Gears and a motor are stacked into this half of a small gearbox before the other half closes it. Datum: axle axis on the parting plane, x towards the motor, z into this half.

- Outer half: 22.5 wide, x -11.2 to 26, motor neck to x 38.6; holes 1.8 at (24, ±9.2) and (-8.6, ±8.6); 2 mm self-tapping screws enter 8 mm at (23.3, ±5.8). It also carries the far ends of the axle and of the second pin.
- Axle pin, 2 mm, turns at x 0 and ends at z 8.2. The gear on it has its underside at z 1.2.
- A second 2 mm pin at x 11.25 must stand still, ending at z 8.4. The crown gear on it is pushed into this half; its toothed disc, radius 8.3, lies between z 2.2 and 5.2, and the rest reaches across the parting to z -1.4.
- Motor along x: 20.1 across, flats 15.1 apart facing z, front face at x 27.6, nose 6.1; held by a strap eye 1.2 thick, window 4.6 x 6 from x 32.5 at rest, before it is stretched 0.3 mm towards the gears.
- Bracket holes: 3 mm at (20.6, ±8.75), 2.8 mm at (-13.9, 0).
- 200,000 a year.

This half is the assembly fixture as well as a cover, so both pins stand in posts that rise from its floor. It is moulded in ABS with 1.3 mm walls and opens along z without slides. The wall that seats the motor is 2.8 mm thick, though: it will cool last and may sink. Before the mould is cut it needs a slot 1 mm wide along its middle, from the parting to z 7.3 and from y -7 to 7, which leaves 0.9 mm on either side.

The turning pin runs in a 2.08 mm bore 7.1 mm deep, which together with the axle's bearing in the outer half keeps the axle from leaning. Its post is only 4.4 mm across at the top, because the crown gear's edge passes less than 1 mm away.

The still pin is pressed into a 1.97 mm bore. Its post is wider, 6 mm, and ends at z 5.2: the crown gear is pushed onto that face, so the face sets the depth of its mesh.

Four pegs 1.7 mm across and 2.5 mm high locate the other half. They are chamfered to find their holes, and the posts behind them are cored from outside to avoid thick lumps. The screws cut into 1.7 mm pilots that run right through and narrow towards the outside. The motor pocket has 1 mm walls, 0.84 mm where the neck is rounded, and a hook on the neck takes the strap.

The model, in CadQuery:

```python
"""Inner case, z into this half as in the brief; only PIN_FOOT, CROWN_Z and SECOND_Z are measured the other way."""

import math
import cadquery as cq

DRAFT = 0.6  # on moulded walls; seats and short faces have none
SLOPE = math.tan(math.radians(DRAFT))
CASE_REAR, CASE_FRONT, CASE_W, CASE_HALF, CASE_WALL = -11.2, 26, 22.5, 9.4, 1.3
CASE_REAR_R, CASE_FRONT_R, CASE_EDGE_R = 4, 0.8, 0.4
NECK_END, NECK_D, NECK_HALF, NECK_R = 38.6, 22.3, 8.6, 3
MOTOR_SEAT, MOTOR_PLAY = 27.6, 0.1
LUG_END, LUG_W, LUG_HALF, LUG_HOLE_X, LUG_HOLE = -16.4, 5, 1.3, -13.9, 2.8
MOUNT_AT, MOUNT_HOLE = (20.6, 8.75), 3
SCREW_AT = (23.3, 5.8)
SCREW_SINK_D = 4
SCREW_PILOT = 1.7
PEGS_AT, PEG_D, PEG_H, PEG_HOLE = ((24, 9.2), (-8.6, 8.6)), 1.7, 2.5, 1.8
HOOK_TIP, HOOK_ROOT, HOOK_END, HOOK_W, HOOK_GAP, HOOK_H, HOOK_WINDOW = 31, 32.2, 33.8, 5.4, 1.3, 2.3, 0.2
HOOK_R = (1.2, 0.4)  # its back, over which the strap slides on, and its tip
PIN_FOOT = -8.4
PIN_BOSS = 4.4
PIN_SEAT, PIN_BORE = 1.97, 2.08  # pressed, running
LEAD_IN = 0.3
MODULE = 0.5
PINION_TEETH, WHEEL_TEETH = 13, 32
CENTRES = MODULE * (PINION_TEETH + WHEEL_TEETH) / 2
END_PLAY = 0.1
CROWN_POST = 6  # the motor's pinion presses the crown gear onto it, so the stack's end play lies above that gear
CROWN_Z = (-5.2, -4, 1, 1.4)  # disc from and to, top of its pinion, top
SECOND_Z = (-1.2, 0.5, 5.4, 5.5)  # wheel from and to, top of its pinion, top
CAN_D = 20.1
CAN_FLATS = 15.1
NOSE_D = 6.1
SIDES = (-1, 1)  # signs of y


def both(*points):
    """Each point and its mirror image across the x axis."""
    return [(x, side * y) for x, y in points for side in SIDES]


def cones(points, z, radius, height, slope=SLOPE):
    """Cones that stand on z with the given radius there and widen upwards by the slope."""
    cone = cq.Solid.makeCone(radius, radius + slope * height, height)
    return cq.Workplane("XY", origin=(0, 0, z)).pushPoints(points).eachpoint(lambda at: cone.moved(at), True)


def case_outline(inset):
    outline = (
        cq.Sketch()
        .push([((CASE_REAR + CASE_FRONT) / 2, 0)])
        .rect(CASE_FRONT - CASE_REAR - 2 * inset, CASE_W - 2 * inset)
        .reset()
        .vertices("<X")
        .fillet(CASE_REAR_R - inset)
        .reset()
    )
    if inset < CASE_FRONT_R:
        outline = outline.vertices(">X").fillet(CASE_FRONT_R - inset).reset()
    return outline


def half_barrel(d, half, start, end, corner=0):
    """Half of a flat-sided barrel along x, above the parting, with draft on its ends."""
    section = cq.Sketch().circle(d / 2).rect(d + 1, 2 * half, mode="i")
    if corner:
        section = section.vertices(">Y or <Y").fillet(corner).reset()
    side = (
        cq.Workplane("XZ")
        .polyline([(start, 0), (end, 0), (end - SLOPE * d, d), (start + SLOPE * d, d)])
        .close()
        .extrude(d, both=True)
    )
    return cq.Workplane("YZ", origin=(start, 0, 0)).placeSketch(section).extrude(end - start).intersect(side)


def case_room():
    """The gear chamber and the motor's pocket in one case half."""
    depth = CASE_HALF - CASE_WALL
    posts = [(MOUNT_AT, MOUNT_HOLE / 2 + 1), (SCREW_AT, SCREW_SINK_D / 2 + 0.5), *[(at, PEG_HOLE / 2 + 0.9) for at in PEGS_AT]]
    pocket = half_barrel(CAN_D + 2 * MOTOR_PLAY, CAN_FLATS / 2 + MOTOR_PLAY / 2, MOTOR_SEAT - SLOPE * CAN_FLATS / 2, NECK_END + 1)
    nose = half_barrel(NOSE_D + MOTOR_PLAY, NOSE_D, CASE_FRONT - 2 * CASE_WALL, MOTOR_SEAT + 1)
    room = cq.Workplane("XY").placeSketch(case_outline(CASE_WALL)).extrude(depth, taper=DRAFT)
    for at, radius in posts:
        room = room.cut(cones(both(at), 0, radius, depth))
    room = room.union(pocket).union(nose)
    return max(room.solids().vals(), key=lambda solid: solid.Volume())


def strap_hook():
    lip, top = NECK_HALF + HOOK_GAP, NECK_HALF + HOOK_H
    hook = (
        cq.Workplane("XZ")
        .polyline([(HOOK_ROOT, NECK_HALF), (HOOK_END, NECK_HALF), (HOOK_END, top), (HOOK_TIP, top), (HOOK_TIP, lip), (HOOK_ROOT, lip)])
        .close()
        .extrude(HOOK_W / 2, both=True)
    )
    for x, radius in zip((HOOK_END, HOOK_TIP), HOOK_R):
        hook = hook.edges(cq.selectors.NearestToPointSelector((x, 0, top))).fillet(radius)
    return hook


def case_half():
    """What both halves share: z runs from the parting to the half's own face."""
    neck = half_barrel(NECK_D, NECK_HALF, CASE_FRONT - CASE_WALL, NECK_END, NECK_R)
    lug = cq.Workplane("XY", origin=((LUG_END + CASE_REAR + 1) / 2, 0, 0)).box(
        CASE_REAR + 1 - LUG_END, LUG_W, LUG_HALF, centered=(True, True, False)
    )
    window = HOOK_ROOT - HOOK_TIP + HOOK_WINDOW  # under the hook's lip
    return (
        cq.Workplane("XY")
        .placeSketch(case_outline(0))
        .extrude(CASE_HALF, taper=DRAFT)
        .faces(">Z")
        .edges()
        .fillet(CASE_EDGE_R)
        .union(neck)
        .union(lug)
        .union(strap_hook())
        .cut(case_room())
        .cut(cq.Workplane("XY", origin=(HOOK_ROOT - window / 2, 0, NECK_HALF - 1)).box(window, HOOK_W + 2 * HOOK_WINDOW, 2))
        .cut(cones(both(MOUNT_AT), 0, MOUNT_HOLE / 2, CASE_HALF))
        .cut(cq.Workplane("XY", origin=(LUG_HOLE_X, 0, 0)).circle(LUG_HOLE / 2).extrude(LUG_HALF))
    )


case, floor = case_half(), CASE_HALF - CASE_WALL
posts = [(0, END_PLAY - SECOND_Z[0], PIN_BOSS, PIN_BORE), (CENTRES, -CROWN_Z[0], CROWN_POST, PIN_SEAT)]  # the axle's inner bearing, the still pin's seat
for x, top, post, bore in posts:
    case = (
        case.union(cones([(x, 0)], top, post / 2, floor - top))
        .cut(cq.Workplane("XY", origin=(x, 0, top)).circle(bore / 2).extrude(-PIN_FOOT - top))
        .cut(cones([(x, 0)], top, bore / 2 + LEAD_IN, LEAD_IN, slope=-1))
    )
pegs = cq.Workplane("XY").pushPoints(both(*PEGS_AT)).circle(PEG_D / 2).extrude(-PEG_H)
case = (
    case.union(pegs)
    .cut(cones(both(*PEGS_AT), CASE_WALL, PEG_HOLE / 2, floor))  # cored from outside
    .faces("<Z")
    .edges()
    .chamfer(LEAD_IN)
    .cut(cones(both(SCREW_AT), 0, SCREW_PILOT / 2, CASE_HALF, slope=-SLOPE))
)

result = case
```
